Each track's running gear sits between two upright plates, 68 mm apart inside. Design the plate. Positions are (forward, up) in mm from the ground below the sprocket's axis.

- Hull shafts, 25 mm: (111, 309), (806, 309), with 31 mm clamping sleeves
- Roller axle, 15 mm: (404, 309)
- Arm pivots, 16 mm: (337, 224), (657, 224), (904, 216)
- Absorber pins, 10 mm: (150.7, 265.8), (470.7, 265.8), (745.8, 261.1)
- Tensioner block, two M8 screws: (832, 263), (832, 299)
- Idler axle in 31 mm sliders: travels from 954 to 996 at height 281

Belt lugs and swinging axles leave the space from 170 to 340 high, and up to 1,010 forward. Only the ends of the absorbers' lower pins, at most 16 mm across, swing higher, up to 189, around 221, 541 and 819 forward. In a hard landing 2,400 N pushes up on the plate at 482 forward. Expect mud. Yearly need: 400.

All these interfaces lie in one plane, so a flat laser-cut plate does the job. The landing load bends it between the hull shafts: 2,400 × 371 × 324 / 695 = 415 Nm. The main band is 72 mm deep and 6 thick, which gives about 86 MPa across the absorber pin's hole, well within S355.

Metal is added only where a hole needs it: lobes reach down around the arm pivots, and 26 mm radius bosses surround the three upper holes.

The idler runs in a fork, 31.6 mm wide and open at the front. A closed slot would need metal beyond the slider's foremost edge at 1,011.5, where the lugs pass. The plate ends at 1,000, so at full travel the slider's centre is only 4 mm inside the fork.

Pivot and absorber holes are cut small and reamed in a jig, since pins turn in them. The clamped shafts and axle get 0.4 mm of play. Powder coat protects the rest, with the reamed holes masked. Both faces are masked round the clamped holes too, 32 mm across at the hull shafts and 23 at the roller axle, since paint under a clamp creeps and the joint works loose. At the M8 screws the outer face is masked 15 mm across under each head, and the inner face over an upright strip of 18 × 62 mm, centred between the two holes, for the tensioner block's 16 × 60 mm end. Half of the plates therefore have the strip on one face, and half on the other.

CAD program (CadQuery, mm):

```python
"""Side plate."""

import math
import cadquery as cq

CLEAR = {3: 3.4, 4: 4.5, 5: 5.5, 6: 6.6, 8: 9, 12: 12.5, 16: 16.5}
BELT_T = 12
BLOCK = ((38, 44), (30, 32), 17)
ROAD_D = 128
ROLLER_D = 104
IDLER_D = 160
ROAD_Z, ROAD_Y, ROAD_PITCH = BLOCK[2] + BELT_T + ROAD_D / 2, 162, 320
ROADS = [(ROAD_Y + k * ROAD_PITCH, ROAD_Z) for k in range(3)]
ROLLER_Z = 309
ROLLERS = [(111, ROLLER_Z), (404, ROLLER_Z), (806, ROLLER_Z)]
STAND_OFFS = [ROLLERS[0], ROLLERS[2]]
IDLER = (966, ROLLER_Z + (ROLLER_D - IDLER_D) / 2)
SMALL = dict(bore=15, d=35, w=15.9, ring=21, clip=1.5, groove=(37, 1.6), thread=12, washer=(24, 13, 2.5), tip=93)  # ISO 7089
LARGE = dict(bore=25, d=47, w=16, ring=32, clip=1.75, groove=(49.5, 1.85), thread=16, washer=(30, CLEAR[16], 8), tip=103)  # a thick washer, since the nut is smaller than the bearing's bore
LARGE_SPACER_D = LARGE["ring"] - 1
CUT_PLAY = 0.4
SLOT_PLAY = 0.6
PLATE_T = 6
PLATE_TOP, PLATE_LOW, LOBE_LOW, LOBE_TOP_W, LOBE_LOW_W, BOSS_R = 313, 241, 197, 114, 60, 26
ARM_REACH, ARM_DROP, ARM_PIN = 175, 131, (-99, -74)
PIVOTS = [(y + ARM_REACH, z + ARM_DROP) for y, z in ROADS[:2]] + [(904, 216)]
SHOCK_FEET = [(y + ARM_PIN[0], z + ARM_PIN[1]) for y, z in PIVOTS[:2]] + [(839, 150)]
SHOCK_L, SHOCK_SLOPES = 145, (53, 53, 50)
PIVOT_D = 16
SHOCK_PIN_D = 10
RETRACT = 12
SLIDER_D = LARGE_SPACER_D
FORK_Y = 1000
YOKE_HALF = 17
ABUTMENT_T = 16
ABUTMENT_PITCH = 36
TENSION_SPRING = dict(d=56, wire=8, coils=9, length=109)
ABUTMENT_Y = IDLER[0] - YOKE_HALF - TENSION_SPRING["length"] - ABUTMENT_T


def polar(at, length, degrees):
    return at[0] + length * math.cos(math.radians(degrees)), at[1] + length * math.sin(math.radians(degrees))


SHOCK_HEADS = [polar(foot, SHOCK_L, 180 - slope) for foot, slope in zip(SHOCK_FEET, SHOCK_SLOPES)]

lobes = [(y + dy, z) for y, _ in PIVOTS[:2] for dy, z in ((-LOBE_TOP_W / 2, PLATE_LOW), (-LOBE_LOW_W / 2, LOBE_LOW), (LOBE_LOW_W / 2, LOBE_LOW), (LOBE_TOP_W / 2, PLATE_LOW))]
heel = (SHOCK_HEADS[0][0] - 14, SHOCK_HEADS[0][1] - 16)
outline = [
    (ROLLERS[0][0] - 16, PLATE_TOP),
    (ROLLERS[0][0] - 16, PLATE_TOP - 24),
    heel,
    *lobes,
    (ROLLERS[2][0], PLATE_LOW),
    (PIVOTS[2][0], PIVOTS[2][1] - BOSS_R - 6),
    (FORK_Y, IDLER[1] - BOSS_R),
    (FORK_Y, PLATE_TOP),
]
bosses = cq.Workplane("XY").pushPoints(ROLLERS).circle(BOSS_R).extrude(PLATE_T)

# the idler's fork, which ends short of the belt's lugs
fork = (
    cq.Workplane("XY", origin=(FORK_Y, IDLER[1], 0))
    .slot2D(2 * (FORK_Y - IDLER[0] + RETRACT) + SLIDER_D, SLIDER_D + SLOT_PLAY)
    .extrude(PLATE_T)
)

plate = (
    cq.Workplane("XY")
    .polyline(outline)
    .close()
    .extrude(PLATE_T)
    .union(bosses)
    .edges("|Z")
    .filter(lambda e: e.Center().y < PLATE_TOP + 1 and e.Center().x > heel[0] - 1)
    .fillet(12)
    .cut(fork)
)

plate = (
    plate.faces(">Z")
    .workplane(origin=(0, 0, PLATE_T))
    .pushPoints(STAND_OFFS)
    .hole(LARGE["bore"] + CUT_PLAY)
    .pushPoints([ROLLERS[1]])
    .hole(SMALL["bore"] + CUT_PLAY)
    .pushPoints(PIVOTS)
    .hole(PIVOT_D)
    .pushPoints(SHOCK_HEADS)
    .hole(SHOCK_PIN_D)
    .pushPoints([(ABUTMENT_Y + ABUTMENT_T / 2, IDLER[1] + side * ABUTMENT_PITCH / 2) for side in (-1, 1)])
    .hole(CLEAR[8])
)

result = plate
```
